We need a spacer that ties together the two side walls of a small helicopter's chassis. The walls are glass-filled nylon, 2.5 mm thick, with their inner faces 65 mm apart. Each has a 3.2 mm hole on the spacer's axis, open to a screw from outside. Round the hole, on the inner face, stands a moulded ring 2.5 mm high with a 6.45 mm bore, which takes the spacer's end. The hole is the datum: the fuel tank's underside passes 4.5 mm above the axis at one of the two places, and the other is freer.

A hard landing may push the walls together or pull them apart with about 200 N. Fuel and exhaust oil get everywhere. Each helicopter takes two, so 3,000 a year. The customer fits them with a hex key, one wall at a time.

The job is a fixed distance and a good thread at each end, so this is a 65 mm length of round 6061 bar, cut, faced, chamfered and tapped. Nothing else on it needs machining.

I take 6.35 mm bar, which enters the walls' rings with 0.1 mm of play. Its 3.2 mm radius leaves 1.3 mm under the tank, and there is 1.7 mm of metal round an M3 thread. At the tapped ends about 25 mm² remains, so 200 N gives 8 MPa.

The threads are 10 mm deep. An M3 x 10 screw through the 2.5 mm wall reaches 7.5 mm in and can't bottom. Separate threads let the customer fasten one wall first and close the other later, which a single through bolt would not. The end edges have 0.3 mm chamfers.

The part in build123d (millimetres):

```python
"""Cross member."""

from collections import namedtuple
from build123d import *

WIDE = 35
WALL = 2.5
LEAD = 0.3  # chamfer of turned edges and of seats
Z = Vector(0, 0, 1)
PITCH = {2: 0.4, 2.5: 0.45, 3: 0.5, 4: 0.7, 5: 0.8, 7: 0.5}
Bore = namedtuple("Bore", "kind d at way depth through", defaults=[False])  # kind: drill, flat, ream or tap
Round = namedtuple("Round", "outside inside", defaults=[()])  # (diameter, z) corners, z rising; a third number is the radius of an arc that ends there, negative in a fillet


def frame_at(at, way, x_way=None):
    """The place whose z axis points along way."""
    return Plane(origin=Vector(at), z_dir=Vector(way), x_dir=x_way).location


def tap_drill_depth(hole):
    return hole.depth + 3 * PITCH[hole.d]


def hole_tool(hole):
    """What a drilled, reamed or tapped hole takes away."""
    r, depth = hole.d / 2, hole.depth
    if hole.through or hole.kind in ("flat", "ream"):
        foot = [(r, depth), (0, depth)]
    elif hole.kind == "tap":
        core, deep = r - PITCH[hole.d] / 2, tap_drill_depth(hole)
        foot = [(r, depth), (core, depth), (core, deep), (0, deep + 0.6 * core)]
    else:
        foot = [(r, depth), (0, depth + 0.6 * r)]
    mouth = [(r + LEAD, 0), (r, LEAD)] if hole.kind == "ream" else [(r, 0)]
    outline = Wire.make_polygon([(u, 0, v) for u, v in [(0, 0), *mouth, *foot]])
    return frame_at(hole.at, hole.way) * Solid.revolve(Face(outline), 360, Axis.Z)


def drill(holes):
    if holes:
        add([hole_tool(hole) for hole in holes], mode=Mode.SUBTRACT)


def chamfered(shape):
    """The outside and the bore of a turned piece, with its square edges and the mouths of its bore chamfered."""
    low, high = shape.outside[0][1], shape.outside[-1][1]
    bore = list(shape.inside) or [(0, low), (0, high)]
    ring = [(p, 0) for p in shape.outside] + [(p, 1) for p in reversed(bore)]
    contours = ([], [])
    for k, (point, side) in enumerate(ring):
        before, here, after = (Vector(p[0] / 2, p[1]) for p in (ring[k - 1][0], point, ring[(k + 1) % len(ring)][0]))
        u, v = here - before, after - here
        if point[0] and len(point) == 2 and (not side or point[1] in (low, high)) and min(u.length, v.length) > 2.2 * LEAD and u.normalized().cross(v.normalized()).Z > 0.999:
            contours[side].extend((round(2 * p.X, 3), round(p.Y, 3)) for p in (here - u.normalized() * LEAD, here + v.normalized() * LEAD))
        else:
            contours[side].append(point)
    return contours[0], contours[1][::-1]


def turn(shape):
    """Revolves a turned piece about z."""
    outside, bore = chamfered(shape)
    ring = outside + bore[::-1]
    with BuildSketch(Plane.XZ) as half:
        with BuildLine():
            for start, end in zip(ring, ring[1:] + ring[:1]):
                a, b = (start[0] / 2, start[1]), (end[0] / 2, end[1])
                if len(end) == 3:
                    RadiusArc(a, b, -end[2])
                elif a != b:
                    Line(a, b)
        make_face()
    revolve(half.sketch, Axis.Z)


def turned(shape, holes=()):
    with BuildPart() as piece:
        turn(shape)
        drill(holes)
    return piece.part


INNER = WIDE - WALL
CROSS_MEMBER_D = 6.35


def tapped_ends(length):
    return [Bore("tap", 3, (0, 0, 0), Z, 10), Bore("tap", 3, (0, 0, length), -Z, 10)]


CROSS_MEMBER = Round([(CROSS_MEMBER_D, 0), (CROSS_MEMBER_D, 2 * INNER)]), tapped_ends(2 * INNER)

result = turned(*CROSS_MEMBER)
```
